- Carries a robot's tilting wrist and the two motors that drive it.
- Datum: wrist centre; x toward the elbow, y along the tilt axis.
- The wrist needs 74 between the cheeks and swings ±135 degrees. Its tool face is 63 across, 72 from the centre.
- Far cheek: reducer of 70, its back at y = 50; tie plate with M4 screws at x = 31 and 55, z = ±29.
- Near cheek: bearing cap of 56 seated at y = −45, eight M3 on 63.
- Motors, 60 square and 97 long, lie across at x = 130 (face at y = 45) and x = 210 (face at y = −45). Each motor's plate has three M4 screws: two 37 above the motor's axis and 20 to either side, and one 37 below it. Belts run outside these faces under covers.
- Neck at x = 288: spigot 76, four M6 at y = ±45, z = ±40, one 4 mm dowel at y = 44, z = 0.
- Bending at the neck below 258 N m; tilt torque 43 N m.
- 200 a year.

The motors set the width. From its face at y = 45, a 97 mm motor reaches y = −52, so I put the cover faces at ±54. The rest is a box with many openings, which I sand cast in A356 on its side round one core and then mill from both sides, the flange and above.

The outer walls are about 4.5 to 6.5 mm and the decks under the motor plates 8, enough for M4 threads. The end wall is 12 thick, so that metal feeds through it to the bolt blocks as the casting freezes. These blocks, on both sides of the motors' room, take the neck's M6 threads, whose tap drill goes 15 deep. Across the 80 mm between bolts, 258 N m pulls 1.6 kN on each.

The tool face's corner swings at √(72² + 31.5²) = 78.6, so the crotch starts at 80. Beyond 32 above and below the axis it slopes back at 45 degrees and clears a 63 mm tool by 2.4 at full tilt.

CAD program (build123d, mm):

```python
"""Forearm fork. J5 is the wrist's tilt, and J6 the turn of its tool face."""

import functools
import math
from typing import NamedTuple
from build123d import *

PITCH = {3: 0.5, 4: 0.7, 5: 0.8, 6: 1, 8: 1.25, 10: 1.5, 12: 1.75}  # ISO coarse threads
STOCK = 2  # left on cast faces that are machined
LEAD_IN = 0.5  # chamfer at the mouth of a seat
ZERO_MARK = 1.5


def polar(r, degrees):
    return r * math.cos(math.radians(degrees)), r * math.sin(math.radians(degrees))


def ring(diameter, count, start=0):
    return [polar(diameter / 2, start + 360 * k / count) for k in range(count)]


def corners(x, y):
    return [(x, y), (-x, y), (-x, -y), (x, -y)]


def around(centres, points):
    return [(x + u, y + v) for x, y in centres for u, v in points]


def facing(way, x=0, y=0, z=0):
    """The plane through a point that looks along a named axis."""
    normal, across = {"+Z": ((0, 0, 1), (1, 0, 0)), "-Z": ((0, 0, -1), (1, 0, 0)), "+Y": ((0, 1, 0), (1, 0, 0)),
                      "-Y": ((0, -1, 0), (1, 0, 0)), "+X": ((1, 0, 0), (0, 1, 0)), "-X": ((-1, 0, 0), (0, -1, 0))}[way]
    return Plane((x, y, z), x_dir=across, z_dir=normal)


class Holes(NamedTuple):
    """Like holes that go into a face. kind: drilled, through, reamed, tapped, tapped through, recess or seat (a fit, with a lead-in)."""
    face: Plane
    at: list
    d: float
    depth: float
    kind: str = "through"
    fine: float = 0  # pitch, where it isn't coarse
    run_out: float = 3  # of the tap drill past a blind thread, in pitches

    @property
    def pitch(self):
        return self.fine or PITCH[self.d]

    @property
    def drilled(self):
        """Depth of the tap drill."""
        return self.depth + (self.run_out * self.pitch if self.kind == "tapped" else 0)

    def places(self, lift=0):
        """Where the screws of these holes bear, so far above the face."""
        return [self.face.location * Pos(x, y, lift) for x, y in self.at]


class Slot(NamedTuple):
    """A round-ended slot between two points of a face."""
    face: Plane
    start: tuple
    end: tuple
    wide: float
    depth: float

    @property
    def outline(self):
        with BuildSketch() as flat:
            SlotCenterPoint((Vector(self.start) + Vector(self.end)) / 2, self.end, self.wide)
        return flat.sketch


def seat(face, d, depth, at=(0, 0)):
    return Holes(face, [at], d, depth, "seat")


def recess(face, d, depth, at=(0, 0)):
    return Holes(face, [at], d, depth, "recess")


def spun(outline, plane=Plane.XY):
    """A closed outline of (radius, height) revolved about the plane's normal."""
    return Solid.revolve(Face(Wire.make_polygon([plane.from_local_coords((r, 0, z)) for r, z in outline])), 360, Axis(plane.origin, plane.z_dir))


def sink(*groups):
    """Cuts holes into the part that is being built."""
    cuts = []
    for holes in groups:
        r, deep = holes.d / 2, holes.depth
        wall = [(r + LEAD_IN, 0), (r, -LEAD_IN), (r, -deep)] if holes.kind == "seat" else [(r, 0), (r, -deep)]
        if holes.kind == "tapped":
            wall += [(r - holes.pitch / 2, -deep), (r - holes.pitch / 2, -holes.drilled)]
        hole = spun([(0, 0), *wall, (0, wall[-1][1])])
        cuts += [hole.moved(place) for place in holes.places()]
    add(cuts, mode=Mode.SUBTRACT)


def groove(*slots):
    """Cuts slots into the part that is being built."""
    for slot in slots:
        extrude(slot.face * slot.outline, slot.depth, dir=-slot.face.z_dir, mode=Mode.SUBTRACT)


def shape(*points, rounded=0):
    """A flat polygon, with its corners rounded."""
    with BuildSketch() as flat:
        Polygon(*points, align=None)
        if rounded:
            fillet(flat.vertices(), rounded)
    return flat.sketch


def panel(x0, x1, y0, y1, rounded=0):
    return shape((x0, y0), (x1, y0), (x1, y1), (x0, y1), rounded=rounded)


SIDE = facing("-Y")  # parting plane of the casting: x to the right, z up


class Flat(NamedTuple):
    """A flat strain wave unit; z = 0 is the back of its case."""
    outer: float
    long: float  # of the case at that diameter
    nose: float
    nose_top: float
    top: float  # output face
    output: float
    wave: tuple  # the wave generator: across, from, to
    case_ring: list
    output_ring: list
    screw: int  # of the output
    boss: float = 0  # length of the input bearings' boss


J5_UNIT = Flat(70, 19, 58, 26.5, 29, 50, (49, 5, 14), ring(64, 8), ring(30, 8, 22.5), 4)  # size 20, its case tapped from behind
J5_CENTRES = 130
J6_CENTRES = 210
FORK_END = 288
NECK_SPIGOT = (76, 3)
FORK_NOSE, FORK_HIGH, FORK_HIGH_AT, FORK_CROWN = 43, 50.5, 205, 2.5  # half heights at the cover's face, and the rise between
FORK_HALF, DECK_Y, CHEEK_Y, CROTCH, FORK_WALL = 54, 45, 37, 80, 4.5
FORK_FLANGE = 12  # the end wall is thick enough to feed the block of the near bolts as the casting freezes
CROTCH_FLAT = 32  # above and below it the crotch slopes back at 45 degrees, clear of a tool at both ends of J5
COVER_END = 258
FORK_ARC = (FORK_HIGH_AT ** 2 + FORK_HIGH ** 2 - FORK_NOSE ** 2) / (2 * (FORK_HIGH - FORK_NOSE))  # radius of the top and bottom edges
WRIST_MOTORS = (J5_CENTRES, J6_CENTRES)
PLATE_SLOTS = [(-20, 37), (20, 37), (0, -37)]


def fork_edge(x, inset=0):
    return FORK_HIGH - FORK_ARC + math.sqrt((FORK_ARC - inset) ** 2 - (x - FORK_HIGH_AT) ** 2)


def fork_outline(end, inset=0):
    """The forearm seen from the side, from its round nose to a square end."""
    x, z = polar(FORK_NOSE - inset, 90 + math.degrees(math.asin(FORK_HIGH_AT / (FORK_ARC - FORK_NOSE))))
    high = fork_edge(end, inset)
    with BuildSketch() as side:
        with BuildLine():
            ThreePointArc((x, z), (inset - FORK_NOSE, 0), (x, -z))
            ThreePointArc((x, -z), (end / 2, -fork_edge(end / 2, inset)), (end, -high))
            Line((end, -high), (end, high))
            ThreePointArc((end, high), (end / 2, fork_edge(end / 2, inset)), (x, z))
        make_face()
    return side.sketch


COVER_SCREWS = [(x, side * z) for side in (1, -1) for x, z in [polar(FORK_NOSE - 4, 145), *((x, fork_edge(x, 4)) for x in (66, 162, COVER_END - 7))]]
FORK_SIDES = (facing("-Y", y=-FORK_HALF), facing("+Y", y=FORK_HALF))  # near, far
DECKS = [side.offset(DECK_Y - FORK_HALF) for side in FORK_SIDES]
COVER_THREADS = [Holes(side, COVER_SCREWS, 3, 8.5, "tapped") for side in FORK_SIDES]
CHEEK_CAP_SEAT = 56
J5_PAD_Y = 50
J5_PAD_END = 74
J5_PAD = facing("+Y", y=J5_PAD_Y)
CHEEK_SEATS = [seat(DECKS[0], CHEEK_CAP_SEAT, DECK_Y - CHEEK_Y), seat(J5_PAD, J5_UNIT.outer, J5_PAD_Y - CHEEK_Y)]
CHEEK_THREADS = [Holes(DECKS[0], ring(63, 8, 22.5), 3, DECK_Y - CHEEK_Y, "tapped through"), Holes(J5_PAD, around([(43, 0)], corners(12, 29)), 4, J5_PAD_Y - CHEEK_Y, "tapped through")]
DECK_THREADS = [Holes(deck, [(x + u, up * v) for u, v in PLATE_SLOTS], 4, DECK_Y - CHEEK_Y, "tapped through") for deck, x, up in zip(DECKS, WRIST_MOTORS[::-1], (1, -1))]
FORK_SEAT = seat(facing("+X", FORK_END), NECK_SPIGOT[0], FORK_FLANGE + 1)
FORK_THREADS = Holes(FORK_SEAT.face, corners(45, 40), 6, 12, "tapped")
FORK_DOWEL = Holes(FORK_SEAT.face, [(44, 0)], 4, 6, "reamed")
FORK_MARK = Slot(facing("+Z", z=FORK_NOSE + FORK_CROWN), (0, CHEEK_Y - 2), (0, CHEEK_Y + 6), ZERO_MARK, 3)


@functools.cache
def belt_bay():
    """The outline of the room under a forearm cover, with the bosses of its screws."""
    with BuildSketch() as bay:
        add(fork_outline(COVER_END - FORK_WALL, FORK_WALL))
        with Locations(*COVER_SCREWS):
            Circle(3.5, mode=Mode.SUBTRACT)
        fillet([v for v in bay.vertices() if min(math.dist((v.X, v.Y), p) for p in COVER_SCREWS) < 3.6], 4.2)
    return bay.sketch


@functools.cache
def short_bay():
    """The far bay, behind the pad of the J5 reducer."""
    with BuildSketch() as bay:
        add(belt_bay())
        add(panel(J5_PAD_END, COVER_END, -60, 60), mode=Mode.INTERSECT)
        fillet(bay.vertices().group_by(Axis.X)[0], 6)
    return bay.sketch


def fork_gap(front, high):
    """The air between the cheeks."""
    plan = panel(front, CROTCH, -CHEEK_Y, CHEEK_Y, 8)
    with BuildPart() as gap:
        extrude(plan, high, both=True)
        for side in (1, -1):
            extrude(Plane.XY.offset(side * CROTCH_FLAT) * plan, (high - CROTCH_FLAT) * math.sqrt(2), dir=(1, 0, side))
    return gap.part


@functools.cache
def fork_body():
    """The forearm's fork as cast, before it is cored."""
    half = FORK_HALF + STOCK
    with BuildPart() as fork:
        add(Solid.make_loft([SIDE.offset(k * half / 2).from_local_coords(fork_outline(FORK_END + STOCK + 2 - k, inset).wire()) for k, inset in enumerate((-FORK_CROWN, 1 - FORK_CROWN, 0.2))]))
        mirror(about=SIDE)
    return fork.part


@functools.cache
def fork_room():
    """The gap of the fork, the room of the motors, and the bays of the belts with their stock."""
    wall = [(CROTCH + 6, CROTCH_FLAT - 2), (CROTCH + 78 - CROTCH_FLAT, 70)]
    with BuildPart() as room:
        extrude(SIDE * fork_outline(FORK_END - FORK_FLANGE, FORK_WALL - 0.5), CHEEK_Y, both=True)
        extrude(SIDE * shape((-60, -70), *[(x, -z) for x, z in wall[::-1]], *wall, (-60, 70)), CHEEK_Y, both=True, mode=Mode.SUBTRACT)
        add(fork_gap(-70, 60))
        for x, rear in zip(WRIST_MOTORS, DECKS):  # a motor goes through both decks; the one behind it leaves room for two fingers at its plugs
            extrude(SIDE * panel(x - 33, x + 33, -31.5, 31.5, 5), DECK_Y + 4, both=True)
            extrude(rear.offset(4) * panel(x - 22, x + 22, -41.5, 41.5, 5), CHEEK_Y - DECK_Y - 5)
        for deck in DECKS:
            extrude(deck.offset(STOCK) * fork_outline(COVER_END - 11, 10), FORK_HALF - DECK_Y + 4)
        extrude(DECKS[1] * panel(-FORK_NOSE, J5_PAD_END + STOCK, -FORK_HIGH, FORK_HIGH), J5_PAD_Y + STOCK - DECK_Y, mode=Mode.SUBTRACT)
        for cheek in CHEEK_SEATS:
            add(spun([(0, -cheek.depth - 4), (cheek.d / 2 - STOCK, -cheek.depth - 4), (cheek.d / 2 - STOCK, 4), (0, 4)], cheek.face))
        add(spun([(0, -FORK_FLANGE - 4), (FORK_SEAT.d / 2 - STOCK, -FORK_FLANGE - 4), (FORK_SEAT.d / 2 - STOCK, 10), (0, 10)], FORK_SEAT.face))
    return room.part


with BuildPart() as fork:
    add(fork_body())
    add(fork_room(), mode=Mode.SUBTRACT)
    sink(recess(FORK_SEAT.face.offset(6), 180, 6))
    for side, deep in zip(FORK_SIDES, (belt_bay(), short_bay())):
        extrude(side * panel(-60, FORK_END + 10, -60, 60), 5, mode=Mode.SUBTRACT)
        extrude(side * deep, DECK_Y - FORK_HALF, mode=Mode.SUBTRACT)
    extrude(FORK_SIDES[1] * belt_bay(), J5_PAD_Y - FORK_HALF, mode=Mode.SUBTRACT)
    sink(*COVER_THREADS, *CHEEK_SEATS, *CHEEK_THREADS, *DECK_THREADS, FORK_SEAT, FORK_THREADS, FORK_DOWEL)
    groove(FORK_MARK)

result = fork.part
```
